A drone's control board gives off up to 8 W for the few minutes of a flight, mostly along its four edges, and needs cooling from below. The sink sticks to a 2 mm gap pad of 3 W/mK under the 40 mm square board and has no other support, so it must be light. Measured from the board's centre and parallel to its edges, rubber mounts and nuts up to 4.6 mm across hang down at (±12.75, ±12.75). A plug socket reaches in to 14.9 mm from the centre, starting 2.6 mm beside the middle of one edge, and the battery leads' solder joints lie beside the middle of the next. Three motor leads are soldered under each of the four edges, on the other side of its middle, with their ends 18.3 mm from the centre. A video unit starts 9.8 mm below the board, with plugs rising 2.2 mm from it; build 1,000 a year.

At a few grams an adhesive pad can carry the sink, and it then floats with the board on its rubber mounts. I mill it from 6061-T6 sheet with fins and outline in one set-up, which needs no tooling at 1,000 a year.

The plan is a cross, 33.2 mm over its arms and 19.2 mm wide. It reaches toward all four hot edges, to 1.7 mm short of the motor leads, while its open corners clear the nuts. Each arm is notched back to 14 mm on one side, which makes room for the battery leads' solder joints and clears the socket by 0.9 mm at the notch's floor, but by only 0.4 mm at its rounded inner corner. All four arms have the same outline.

A 1.2 mm floor spreads the heat into eleven fins, 1 mm thick and 2.8 mm high. The 2 mm gaps suit a small cutter. With the pad, the stack ends 6 mm below the board, 1.6 mm above the highest plugs. The volume is about 1.8 cm³, or 4.8 g.

The part in build123d (millimetres):

```python
"""Heat sink. z = 0 is the face toward the board. The corners clear the grommets and their nuts, the notches the video header and the battery leads' ends."""

from math import radians, sin, tan
from build123d import *

BOARD_W = 40
COOLER_REACH, COOLER_CORE, COOLER_T, COOLER_NOTCH, FIN_T, FIN_H, FIN_PITCH, FINS = 16.6, 9.6, 1.2, (14, 2), 1, 2.8, 3, 11  # notch: floor, from


def bent(corners):
    """A closed wire through corners (x, y, radius), each rounded by its radius."""
    points, ends, edges = [Vector(x, y) for x, y, _ in corners], [], []
    for k, (point, (_, _, r)) in enumerate(zip(points, corners)):
        if not r:
            ends.append((point, point))
            continue
        back, ahead = (points[k - 1] - point).normalized(), (points[(k + 1) % len(points)] - point).normalized()
        half = radians(back.get_angle(ahead)) / 2
        ends.append((point + back * (r / tan(half)), point + ahead * (r / tan(half))))
        edges.append(Edge.make_three_point_arc(ends[-1][0], point + (back + ahead).normalized() * (r / sin(half) - r), ends[-1][1]))
    edges += [Edge.make_line(a[1], b[0]) for a, b in zip(ends, ends[1:] + ends[:1])]
    return Wire.combine(edges)[0]


def outline(corners):
    face = Face(bent(corners))
    return face if face.normal_at().Z > 0 else -face


def pinwheel(corners):
    """All corners (x, y, radius) of an outline, from those along one of its four edges."""
    return [(*(round(v, 2) for v in tuple(Vector(x, y).rotate(Axis.Z, edge))[:2]), r) for edge in range(0, 360, 90) for x, y, r in corners]


reach, side, (floor, start) = COOLER_REACH, COOLER_CORE, COOLER_NOTCH
with BuildPart() as sink:
    with BuildSketch():
        add(outline(pinwheel([(side, -side, 1.6), (reach, -side, 1), (reach, start, 0.5), (floor, start, 1.6), (floor, side, 1)])))
    extrude(amount=-COOLER_T - FIN_H)
    with BuildSketch(Plane.XY.offset(-COOLER_T)):
        Rectangle(BOARD_W, BOARD_W)
        with GridLocations(0, FIN_PITCH, 1, FINS):
            Rectangle(BOARD_W, FIN_T, mode=Mode.SUBTRACT)
    extrude(amount=-FIN_H, mode=Mode.SUBTRACT)

result = sink.part
```
